Tall hollow masts guide a stacker crane's carriage, and this piece forms their side walls. It fits between a front and a back plate, each 400 wide and 6 thick, whose outer faces are 450 apart. A mast section measures 9,840 between its end flanges, and our laser takes sheets up to 4,000 long. In an emergency stop the mast's foot is bent front to back with 235 kN m while carrying 200 kN. The air is dry. Plan for 1,440 pieces a year, all alike.

A plain rectangle of S355, 438 × 3,280 × 6, laser-cut. The width is what remains between the front and back plates. Two lengths per section would be 4,920 each, too long for the laser, so there are three equal ones.

With its neighbours the plate makes a box with I = 3.2 × 10⁸ mm⁴. At its edge the bending stress is 235 × 10⁶ × 219 / 3.2 × 10⁸ = 161 MPa, and the 200 kN adds 20 over the section's 10,060 mm². That is half of yield.

Thin walls may buckle first, so I check that too. For a plate in bending the limit is about 23.9 × 190,000 × (6 / 438)² = 850 MPa, so 6 mm is enough here. There are no holes or folds: at this quantity each piece is one quick cut, and any one fits any place.

The part in OpenSCAD (millimetres):

```openscad
// Mast side plate.

$fn = 96;

MAST_D = 450;
MAST_T = 6;
MAST_PLATE = 3280;

translate([MAST_T, 0, 0])
    cube([MAST_D - 2 * MAST_T, MAST_PLATE, MAST_T]);
```
